The forked arm tip that carries a steady rest's work roller is open at its back, where chips and coolant could fall in on the roller. A removable plate closes the opening.

- The arm's back is a flat face 92 mm from the roller's axis. Datum: the line on it nearest that axis.
- The opening runs from the datum 113 mm toward the arm's root and is 125 mm wide. The flat face ends at 130 mm.
- Steel cheeks 27 mm thick stand on both sides, making the arm 179 mm wide.
- The roller is 180 mm in diameter, so it turns 2 mm below the face at the datum.
- A hood over the front of the roller ends 3 mm ahead of the datum.
- No working load, only chips and coolant.
- Yearly need: 20.

With the roller only 2 mm below the face, nothing may project inward, so the cover is a flat plate lying on the arm. It measures 132.5 × 179 mm: the arm's full width, and 17 mm of overlap behind the opening. At the front it reaches 2.5 mm past the datum, which leaves about 0.5 mm to the hood. A plate that stopped at the datum would leave a slot 3 mm wide there, where coolant and fine chips could still fall in on the roller.

I cut it by laser from 5 mm S235 and blacken it against rust. Twenty a year pay for no press tool, and there is nothing to bend. Even 1 kN spread across the middle of the 125 mm span would bend it about 0.14 mm (1,000 × 125³ / (48 × 206,000 × 1,380 mm⁴)), well short of the roller.

Four 6.6 mm holes take M6 screws. They lie 76 mm from the centre line, in the middle of the cheeks, so no screw enters the roller's space. Being wider than the plate is thick, they can be cut by the laser too.

The part in CadQuery (millimetres):

```python
"""Back plate."""

import cadquery as cq

ARM_W = 179
PLATE_T = 5
BACK_PLATE_L = 132.5
BACK_PLATE_X = -2.5  # starts ahead of the datum (X = 0), close to the hood

BACK_PLATE_HOLES = [(x, s * y) for x, y in [(24, 76), (104, 76)] for s in (1, -1)]

result = (
    cq.Workplane("XY")
    .box(BACK_PLATE_L, ARM_W, PLATE_T, centered=(False, True, False))
    .translate((BACK_PLATE_X, 0, 0))
    .pushPoints(BACK_PLATE_HOLES)
    .circle(6.6 / 2)
    .cutThruAll()
)
```
